Two jaws of an underwater gripper ride on a sliding rod. Links tie the heel of each jaw to a fixed ear, two to a jaw, so that the jaws swing open as the rod advances. Design one link to serve all four places.

- Datum: the ear's pin. With the jaws almost shut, the heel's pin lies 6 mm forward and 11 mm outward of it.
- Both pins are 3.96 mm in diameter, and the link turns freely on them.
- Room along the pins: 3.25 mm at the tightest place, between ear and jaw plate.
- Load: up to 400 N of compression in each link, with the jaws shut at 150 m depth.
- Silt and sea water; no lubrication.
- Needed: 400 a year.

The pin positions fix the distance between the eyes: √(6² + 11²) = 12.53 mm. It sets how far the jaws open, so both eyes are drilled and reamed to 4 mm; a laser-cut hole would be too rough for a pivot.

The rest is a flat bar with round ends, cut from 6061-T6 plate. A thickness of 3.04 mm leaves 0.2 mm of side play in the tightest gap. A width of 9 mm puts 2.5 mm of metal round each eye. At 400 N the pin presses on the eye with 400 / (3.96 x 3.04) = 33 MPa, and the net section, 15 mm², carries 26 MPa. The link is short and stocky, so it won't buckle.

The outline is symmetrical, so a link fits either way round and in any of the four places. Tumbling takes off the burrs, and anodising protects the faces that rub in silt.

The model, in CadQuery:

```python
"""Link."""

from math import hypot
import cadquery as cq

EAR_PIN = (-8, 10)
HEEL_PIN = (-14, 21)
LINK_L = hypot(HEEL_PIN[0] - EAR_PIN[0], HEEL_PIN[1] - EAR_PIN[1])
JAW_T = 3.04
PIVOT_D = 4
FINGER_HOLE_D = 3.1
FINGER_HOLES = [(-15, 10.5), (0, 14.5)]


def jaw_piece(sketch, thickness, pivots=(), screws=FINGER_HOLES):
    """A flat piece with its holes. The link lies about the ear's pin, with x toward the heel's pin."""
    piece = sketch.extrude(thickness)
    for places, d in ((pivots, PIVOT_D), (screws, FINGER_HOLE_D)):
        if places:
            piece = piece.cut(
                cq.Workplane("XY").pushPoints(places).circle(d / 2).extrude(thickness)
            )
    return piece


sketch = cq.Workplane("XY").center(LINK_L / 2, 0).slot2D(LINK_L + 9, 9)

result = jaw_piece(sketch, JAW_T, [(0, 0), (LINK_L, 0)], screws=())
```
